- Holds one wheel gearmotor in the side of a mower's tub, carries the outer shaft bearing and keeps water out.
- Datum: the tub's outer face, on the shaft's axis; outward is positive.
- Tub: a 56 mm square face, a 46 mm bore, and four holes for 4.2 mm screws on a 41 mm square.
- Gearmotor, from inside: 42 mm body with its face at 0, pilot 22 × 2 mm, four M3 holes on a 35 mm circle.
- Shaft: 12 mm, pressed through a 12 × 24 × 6 bearing. The bearing's inner ring must be backed from outside while this is done.
- A 12 × 25 × 5 lip seal runs on the shaft.
- Loads: 7 N m of torque; 140 N of shock at the wheel's centre, 48 mm out.
- The wheel's hub starts at 39 mm.
- Wet grass, mud, hose: IPX5. 40,000 a year.

A torque of 7 N m puts 100 N on each M3 screw and 60 N on each outer screw, and the wheel's shock adds 6.7 N m of bending. Glass-filled nylon carries that in a 4 mm plate, and moulding gives the seats without machining.

A 7 mm deep spigot enters the tub's bore and takes the side load off the screws. Outside, a boss that ends 15.5 mm from the tub's face holds the bearing, with the seal beyond it. In that order the seal can go in after the shaft, and its empty seat lets a tube reach the bearing's inner ring. Four diagonal ribs brace the boss.

Moulded bores vary, so the bearing's pocket is 0.4 mm oversize and has six ribs that the bearing crushes by 0.1 mm. The seal's seat is about 0.2 mm under the seal.

Water has two other ways in. A groove 1.5 mm deep takes a 46 × 2 O-ring against the tub, and recesses round the four M3 holes take small O-rings.

The model, in CadQuery:

```python
"""Drive flange."""

import math
import cadquery as cq

SCREW = 4.2  # thread-forming screws
CLEAR = {SCREW: 4.8}
SOCKET_W = 56
SOCKET_BORE = 46
SOCKET_PITCH = 41
GEAR_D = 42
GEAR_PCD = 35
GEAR_PILOT = 22
FLANGE_T, AXLE_BEARING, SEAL = 4, (12, 24, 6), (25, 5)  # bearing 6901; outside and width of its lip seal
SCREW_RING = (3.5, 1)


def post(z0, z1, d, draft=0.75):
    """A round boss or core pin from z0 to z1, d across at z1 and wider at its root."""
    height = abs(z1 - z0)
    root = d / 2 + height * math.tan(math.radians(draft))
    return cq.Workplane(obj=cq.Solid.makeCone(root, d / 2, height, cq.Vector(0, 0, z0), cq.Vector(0, 0, z1 - z0)))


bore, outside, width = AXLE_BEARING
top = FLANGE_T + width + SEAL[1] + 0.5

plate = cq.Sketch().rect(SOCKET_W, SOCKET_W).vertices().fillet(6)
flange = (
    cq.Workplane("XY")
    .placeSketch(plate)
    .extrude(FLANGE_T, taper=1)
    .union(post(FLANGE_T - 1, top, outside + 4.8, 0.6))
    .union(post(1, -7, SOCKET_BORE - 0.4, 0.6))
)

# ribs, 1.8 thick at their free edge
rib_h, rib_draft = 7, 0.6
spread = 2 * rib_h * math.tan(math.radians(rib_draft))
ribs = (
    cq.Workplane("XY", origin=(0, 0, FLANGE_T - 1))
    .polarArray((13.5 + 24) / 2, 45, 360, 4)
    .rect(24 - 13.5 + spread, 1.8 + spread)
    .extrude(rib_h, taper=rib_draft)
)
flange = flange.union(ribs)

flange = (
    flange.cut(post(-8, 0, GEAR_D + 0.2, 0.5))
    .cut(post(top, 0, GEAR_PILOT + 0.08))
    .cut(post(top, FLANGE_T, outside + 0.4, 0.55))
)

# straight ribs in the drafted, oversize bore, which the bearing crushes by 0.1
crush_ribs = (
    cq.Workplane("XY", origin=(0, 0, FLANGE_T))
    .polarArray(outside / 2 + 0.45, 0, 360, 6)
    .rect(1.1, 1)
    .extrude(width)
)
flange = flange.union(crush_ribs)

# seats for the O-rings round the screws
seats = (
    cq.Workplane("XY", origin=(0, 0, -1))
    .polarArray(GEAR_PCD / 2, 0, 360, 4)
    .circle((SCREW_RING[0] + 2.4) / 2)
    .extrude(1 + SCREW_RING[1] * 0.75)
)
flange = flange.cut(seats)

seal_seat = (
    cq.Workplane("XZ")
    .polyline([
        (0, FLANGE_T + width),
        (SEAL[0] / 2 - 0.12, FLANGE_T + width),
        (SEAL[0] / 2 - 0.05, top - 0.5),
        (SEAL[0] / 2 + 0.3, top),
        (0, top),
    ])
    .close()
    .revolve(360, (0, 0, 0), (0, 1, 0))
)
flange = flange.cut(seal_seat)

# groove for an O-ring 46 x 2
groove = (
    cq.Workplane("XY")
    .circle((SOCKET_BORE + 5.4) / 2)
    .circle((SOCKET_BORE - 0.2) / 2)
    .extrude(1.5)
)
flange = flange.cut(groove)

gear_screws = (
    cq.Workplane("XY", origin=(0, 0, -1))
    .polarArray(GEAR_PCD / 2, 0, 360, 4)
    .circle(3.4 / 2)
    .extrude(6)
)
flange_screws = (
    cq.Workplane("XY", origin=(0, 0, -1))
    .rarray(SOCKET_PITCH, SOCKET_PITCH, 2, 2)
    .circle(CLEAR[SCREW] / 2)
    .extrude(6)
)
result = flange.cut(gear_screws).cut(flange_screws)
```
